The propeller of an underwater thruster is driven through a sealed wall by magnets, and the outer ring magnet, 35 mm across and 10 mm long with eight poles facing inward, needs a path behind it for its flux. Magnet and path sit together on the propeller's axis in a round hollow of its plastic hub, 38.8 mm across, where epoxy is cast round them to keep the sea out. The coupling slips at about 0.7 N m, which must pass from the magnet to the hub; 600 are needed a year, for salt water.

The flux path must be magnetic, which rules out the usual 304 or 316 stainless. Plain steel would carry more flux but would rust and split the hub if the resin ever cracked. Ferritic 430 stainless is the compromise. The ring is turned and bored from tube, then parted off.

The bore is 35.06 mm, which leaves 0.03 mm all round for adhesive on the magnet. The outside is 38 mm, so 0.4 mm of resin covers it in the hollow. That leaves a wall of 1.47 mm, and the length matches the magnet's 10 mm.

At slip the torque puts 0.7 / 0.019 = 37 N on the outside surface, about 0.03 MPa over its 1,190 mm². The bond carries that easily. Two opposite 2 mm holes through the wall fill with resin and key the ring if the bond lets go. One outer edge has a 0.3 mm chamfer.

CAD program (build123d, mm):

```python
"""Backing ring."""

from build123d import *

MAGNET_L = 10
FOLLOWER_OD = 35
BACKING_D = 38
RESIN_KEY = 2


def facing(origin, z_dir, x_dir=None):
    return Plane(origin=origin, z_dir=z_dir, x_dir=x_dir).location


def outline(points, plane=Plane.XY):
    """A closed outline through (x, y), or (x, y, radius) at a rounded corner."""
    with BuildSketch(plane) as sketch:
        Polygon(*[p[:2] for p in points], align=None)
        for x, y, radius in (p for p in points if len(p) == 3):
            fillet(sketch.vertices().sort_by_distance((x, y, 0))[0], radius)
    return sketch.sketch


def half_section(*points):
    """The section of a round piece, through (radius, z)."""
    return outline(points, Plane.XZ)


with BuildPart() as ring:
    revolve(half_section((FOLLOWER_OD / 2 + 0.03, 0), (BACKING_D / 2, 0), (BACKING_D / 2, MAGNET_L - 0.3), (BACKING_D / 2 - 0.3, MAGNET_L), (FOLLOWER_OD / 2 + 0.03, MAGNET_L)))
    with Locations(facing((0, 0, MAGNET_L / 2), (0, 1, 0))):
        Hole(RESIN_KEY / 2)

result = ring.part
```
